This is the clockwise propeller (seen from above) of a four-inch quadcopter, two to an aircraft and 4,000 a year; it should give 4.4 N at 27,800 rpm with about 31 mN m of torque, at a pitch of 61 mm. It sits on a flat motor top, centred by a 1.5 mm pin that stands up 2.9 mm, and is held by two M2 screws 5 mm apart. Below the seat the motor is a dome 18.8 mm across that falls 1.7 mm by radius 7.8 and 3.5 mm at its rim, the next propeller's axis is 107.5 mm away, and blades must survive brushes with grass.

Grass calls for a blade that bends before it breaks, so polycarbonate, injection moulded and then trimmed where the edges are thinnest.

Two blades on a 101.6 mm circle leave almost 6 mm to the next disc. Seen from above, the blade is widest at radius 18, at 13.6 mm, where it stands at 30 degrees. At radius 38 it stands at 14.2 degrees, and 2π x 38 x tan 14.2° gives 60 mm, close to the 61 mm of pitch asked for. Thickness falls from 1.8 mm at the root to 0.5 mm at the tip, with a round nose and a 0.25 mm trailing edge over the outer blade.

Near the hub the trailing edge is kept high, to clear the motor's dome.

The hub is an oval, 7 x 10 x 3 mm, longer along the line of the screws. These take the torque at 2.5 mm radius, about 6 N each. The 1.5 mm bore only centres, and a shallow counterbore under it keeps the cut gate clear of the seating face.

The model, in FreeCAD:

```python
"""Propeller CW."""

import FreeCAD as App
import Part
from FreeCAD import Vector

M2_CLEAR = 2.2
SHAFT_TIP_D = 1.5
HUB, HUB_H, HUB_BLEND, PROP_PITCH = (7, 10), 3, 0.4, 5
GATE_D, GATE_DEPTH = 1.85, 0.5  # where the sprue is cut out, under the moulded shaft bore
BLADE = [  # radius, leading edge x and z, trailing edge x and z, camber, thickness
    (0.8, -2.4, 1.5, 2.4, 1.5, 0, 1.8), (3, -3, 1.8, 3, 0.7, 0.3, 1.8), (6, -4.2, 2.6, 4.3, -0.1, 0.9, 1.7), (10, -5.7, 4, 5.7, -1.4, 2, 1.6),
    (14, -6.4, 4.9, 6.6, -2.7, 2.7, 1.5), (18, -6.6, 5, 7, -2.9, 2.6, 1.4), (23, -6.6, 4.5, 6.4, -2.1, 1.8, 1.3), (30, -6.1, 3.4, 5.3, -0.9, 0.9, 1.2),
    (38, -4.8, 2.4, 4.3, 0.1, 0.5, 1), (44, -3.3, 1.9, 3.95, 0.3, 0.3, 0.8), (48, -1.9, 1.6, 3.9, 0.4, 0.2, 0.7), (50.7, 0.7, 1.1, 3.7, 0.5, 0.1, 0.5)]
BLADE_EDGE, ROOT_EDGE, CHORD_STEPS = 0.25, 1.4, [k / 7 for k in range(8)]
CHORD_SHARES = [step * (0.15 + 0.85 * step) for step in CHORD_STEPS]  # crowded toward the nose


def aerofoil(radius, thickness, t):
    """A section's thickness at the share t of its chord: a round nose, thickest at a quarter, and a fine trailing edge that swells toward the hub."""
    edge = max(BLADE_EDGE, ROOT_EDGE - radius / 10)
    return edge + (thickness - edge) * 2.02 * t**0.3 * (1 - t)


def camber_line(row, lift=0):
    """Points along a blade's section: its middle, or with lift 1 or -1 its back or its face."""
    radius, x_lead, z_lead, x_trail, z_trail, camber, thickness = row
    middle = lambda t: Vector(x_lead + (x_trail - x_lead) * t, radius, z_lead + (z_trail - z_lead) * t + camber * 5 * t * (1 - t) * (1 - t / 2))
    slant = lambda t: 1 / (middle(t + 0.01) - middle(t - 0.01)).normalize().x
    return [middle(t) + Vector(0, 0, lift * aerofoil(radius, thickness, t) * slant(t) / 2) for t in CHORD_SHARES]


def spline(points):
    curve = Part.BSplineCurve()
    curve.interpolate(Points=points, Parameters=CHORD_STEPS)
    return curve.toShape()


def blade(sides):
    """Lofted through each section's back and face."""
    sections = [Part.Wire([spline(back), Part.makeLine(back[-1], face[-1]),
                           spline(face), Part.makeLine(face[0], back[0])]) for back, face in sides]
    return Part.makeLoft(sections, True, False, False, 8)


BLADE_SIDES = [(camber_line(row, 1), camber_line(row, -1)) for row in BLADE]


def make_propeller_ccw(sides=BLADE_SIDES):
    one = blade(sides)
    outline = Part.Ellipse(Vector(0, HUB[1] / 2, 0), Vector(-HUB[0] / 2, 0, 0), Vector(0, 0, 0))
    hub = Part.Face(Part.Wire([outline.toShape()])).extrude(Vector(0, 0, HUB_H))
    hub = hub.makeFillet(HUB_BLEND, [e for e in hub.Edges if e.CenterOfMass.z > HUB_H - 0.01])
    other = one.rotated(Vector(0, 0, 0), Vector(0, 0, 1), 180)
    propeller = hub.multiFuse([one, other]).removeSplitter()
    holes = [Part.makeCylinder(SHAFT_TIP_D / 2, HUB_H), Part.makeCylinder(GATE_D / 2, GATE_DEPTH)]
    for y in (-PROP_PITCH / 2, PROP_PITCH / 2):
        holes.append(Part.makeCylinder(M2_CLEAR / 2, HUB_H, Vector(0, y, 0)))
    for hole in holes:
        propeller = propeller.cut(hole)
    return propeller


result = make_propeller_ccw().mirror(Vector(0, 0, 0), Vector(1, 0, 0))
Part.show(result)
```
